Job: carry the push of a hydraulic cylinder sideways to the two arms of a grab's jaw.

Datum is the middle of the piece, on its axis. The arms are 40 mm plates whose inner faces stand at ±410. Two lugs, 40 thick and centred at ±55, hold the cylinder's pin. The piece passes through both, and their ends are rounded at a radius of 105 about its axis, which limits its size. Two props from the paddle below meet it at ±145.

The cylinder pushes with up to 196 kN, half on each lug. Its line of force passes up to 123 from the axis, so each half is also twisted with 12 kN m. All neighbours are welded on. Outdoors, painted, 50 a year.

Bending settles this one. Each lug brings 98 kN at 355 from the arm's face, which makes 35 kN m if the arms give no help at the ends.

A round tube suits both the bending and the twist, and the lugs can be threaded onto it. At 133 outside, the lugs keep a ring of about 38 around it. The wall is 30, which gives a section modulus of 210,000 mm³ and a bending stress of 165 MPa. The twist adds 29 MPa of shear. Together that is about 173 MPa, half the yield of S355.

The tube is sawn square to 820, the distance between the arms. It needs no other work: the lugs' holes and the props' ends are cut to suit it.

The model, in FreeCAD:

```python
"""Elbow tube."""

import FreeCAD as App
import Part
from FreeCAD import Vector

ARM_Y = 430  # middle of each arm
ARM_T = 40
ELBOW_D, ELBOW_WALL = 133, 30  # the cylinder bends it with 35 kN m, 165 MPa
BETWEEN_ARMS = 2 * ARM_Y - ARM_T

d = ELBOW_D
wall = ELBOW_WALL
length = BETWEEN_ARMS

start = Vector(-length / 2, 0, 0)
axis = Vector(1, 0, 0)
outer = Part.makeCylinder(d / 2, length, start, axis)
bore = Part.makeCylinder(d / 2 - wall, length, start, axis)
tube = outer.cut(bore)

result = tube
Part.show(result)
```
